At the tail of a servo motor's shaft sits the rotor of its position sensor, and one screw must hold it there without slip, because any slip would falsify the motor's angle.
- Sensor rotor: bore 16 mm, end face 22 mm across, pushed against a shoulder on the shaft. It stands 0.5 mm out past the shaft's end.
- Shaft end: M5 thread in the centre, 14 mm deep; the screw is M5 × 12 with a head 8.5 mm across, set in thread locker that a key can break.
- Torque on the sensor rotor when the motor accelerates: up to 0.25 Nm.
- The piece turns at up to 6000 rpm and is removed when the sensor is changed.
- Needed: 20,000 a year.

The screw head is smaller than the sensor rotor's bore, so something has to bridge the two. A plain washer 20 mm across does it: it bears on the rotor's end face in a ring from 16 to 20 mm and stays inside the face's 22 mm. The shaft stops 0.5 mm short, so the screw's force goes into the rotor and not into the shaft.

Friction has to carry 0.25 Nm at a mean radius of 9 mm, which takes 250 / (0.1 × 9) = 278 N of clamping. An M5 screw gives that with only light tightening: 1 Nm makes about 1 / (0.2 × 0.005) = 1,000 N, and the thread locker keeps so light a screw from working loose. Soft DC01 sheet, 2 mm thick, is enough for that, since even the softest gives way only at about 1,700 N. The usual 5.5 Nm for an M5 screw would make 5,500 N and dish the washer toward the shaft's end, so the assembly instructions must state 1 Nm.

Hole and rim are stamped together, which keeps them concentric. The 5.5 mm hole clears the screw, and zinc plating keeps rust away from the sensor.

CAD program (build123d, mm):

```python
"""End washer."""

import math
from build123d import *

CLEARANCE = {3: 3.4, 4: 4.5, 5: 5.5, 6: 6.6, 8: 9}
END_WASHER_D = 20
END_WASHER_T = 2


def half_section(points, radius=0, corners=()):
    """The (r, z) outline of a round body, with the listed corners rounded."""
    with BuildSketch() as section:
        Polygon(*points, align=None)
        if corners:
            fillet([v for v in section.vertices() if any(math.dist((v.X, v.Y), points[k]) < 1e-5 for k in corners)], radius)
    return Plane.XZ * section.sketch


def tube(inside, outside, z0, z1):
    return half_section([(inside / 2, z0), (outside / 2, z0), (outside / 2, z1), (inside / 2, z1)])


inside = CLEARANCE[5]
outside = END_WASHER_D
thickness = END_WASHER_T

with BuildPart() as plain:
    revolve(tube(inside, outside, 0, thickness), Axis.Z)

result = plain.part
```
